- One of four stacked plates that pull a switching arc off a fuse blade, split it and cool it.
- It slides into an insulating chamber from the front. Datum: the chamber's front edge and centre plane.
- Chamber: 41 mm wide inside at the front, 40.5 mm at the back, and 30 mm deep. Side grooves are 1.7 mm deep; they begin 6 mm in from the front edge, 2 mm high, and narrow to 1.6 mm at the back.
- A blade 6 mm thick moves up through the stack in the centre plane. Its end reaches up to 14 mm in from the front and must not touch.
- Hot gas has to rise past the plates at the rear wall.
- Current is 630 A at 690 V; the plate sees arcs only during switching.
- 240,000 a year.

An arc is drawn toward magnetic steel, so the plate is DC01 sheet, zinc-plated against rust. At 1.5 mm it fits the 1.6 mm groove. The outline is 40 x 29.5 mm, just inside the chamber's narrow end and its depth.

The notch does the work. It is 20 mm wide at the front and tapers to 12 mm at 16.5 mm depth, which leaves more than 3 mm beside the blade along its whole reach. Behind that it closes to a throat 3.6 mm wide that ends 23 mm in. The arc runs into this throat, away from the blade, and meets steel on three sides.

Two recesses 8 mm wide and 2.5 mm deep in the rear edge let gas rise along the back wall.

With 240,000 a year and no bends, it is a plain blanking job. Corners get a 1 mm radius, and the thinnest web is wider than the sheet is thick.

CAD program (OpenSCAD, mm):

```openscad
// Arc plate. y = 0 is its own front edge, 0.5 mm behind the chamber's when the plate touches the back wall.

$fn = 96;

SIDES = [-1, 1];
PLATE_W = 40;
PLATE_L = 29.5;
PLATE_T = 1.5;
eps = 0.01;

// Sketches a rectangle between two x and two y.
module span(xs, ys) {
    translate([min(xs), min(ys)])
        square([abs(xs[1] - xs[0]), abs(ys[1] - ys[0])]);
}

// Sketches a rectangle and its twin across x = 0.
module pair(xs, ys) {
    for (side = SIDES)
        span(side * xs, ys);
}

// The points of one side, led by their twins across x = 0.
function both(half) = concat(
    [for (i = [len(half) - 1 : -1 : 0]) [-half[i][0], half[i][1]]],
    half
);

// Rounds every corner, outer and inner.
module fillet(r) {
    offset(r = -r) offset(delta = r)
        offset(r = r) offset(delta = -r)
            children();
}

module blank() {
    fillet(1)
        difference() {
            span([-PLATE_W / 2, PLATE_W / 2], [0, PLATE_L]);
            polygon(both([[1.8, 23], [1.8, 19], [6, 16.5], [10, 0], [10, -eps]]));
            pair([8, 16], [PLATE_L - 2.5, PLATE_L + eps]); // gas rises here, and leaves over the top plate toward the fuse
        }
}

linear_extrude(height = PLATE_T)
    blank();
```
